An air ram pushes the loose piston down a glue cartridge, and this piece passes on its force of 480 N. The ram's rod is 12 mm thick and ends in an M10 × 1.25 thread, 9 mm long, below a shoulder; take that shoulder as datum. The piston offers a raised ring, 68 to 74 mm across. With the ram fully up, the tank's lid is 1 mm above datum and the ring of a full cartridge 10 mm below it. The cartridge's bore is 116 mm, and tank air at up to 6 bar must get past to the piston. Production is 300 a year.

Eleven millimetres between lid and piston is all the height there is, so the part is a flat disc, 10 mm thick. It screws up against the rod's shoulder. The rod's end then stops 1 mm inside the lower face and can't touch the piston.

The disc is 80 mm across and chamfered to 76 mm below, so its flat face still covers the whole 74 mm ring. To the cartridge's wall it leaves 18 mm all round for the air. That air reaches the piston only outside the ring, though: a plain disc shuts the 68 mm inside it like a lid, and thread lock plugs the thread. At 6 bar the tank can then hold such a disc down with up to 0.6 × 3630 = 2180 N, far more than the ram can lift. So a 4 mm hole goes right through, 20 mm from the middle, and lets the air in inside the ring too.

Across a diameter, half the load acts about 22.6 mm from the middle: 240 × 22.6 = 5400 N mm. The section through thread and air hole, 62 × 10 mm, then sees about 5 MPa. Aluminium is ample. It is turned from 6061 bar, drilled for the air and tapped right through, and thread lock keeps it on the rod.

CAD program (build123d, mm):

```python
"""Push plate. z points up; the rod's shoulder, the brief's datum, is at z = 329."""

from build123d import *

PUSH_LOW = 319
PUSH_T = 10
VENT_D, VENT_X = 4, 20  # lets the tank's air through to the piston inside its ring


def outline(points):
    """A sketch through (a, b) or, with a rounded corner, (a, b, radius)."""
    with BuildSketch() as sketch:
        Polygon(*[p[:2] for p in points], align=None)
        for a, b, *radius in points:
            if radius:
                fillet(sketch.vertices().sort_by_distance((a, b, 0))[0], radius[0])
    return sketch.sketch


def turned(profile, mode=Mode.ADD):
    """A profile in (radius, z), revolved about z."""
    revolve(Plane.XZ * outline(profile), Axis.Z, mode=mode)


PUSH_OUTSIDE = [(38, PUSH_LOW), (40, PUSH_LOW + 2), (40, PUSH_LOW + PUSH_T - 1), (39, PUSH_LOW + PUSH_T)]

with BuildPart() as part:
    turned([(5, PUSH_LOW), *PUSH_OUTSIDE, (5, PUSH_LOW + PUSH_T)])
    with Locations((VENT_X, 0, PUSH_LOW + PUSH_T / 2)):
        Cylinder(VENT_D / 2, PUSH_T, mode=Mode.SUBTRACT)

result = part.part
```
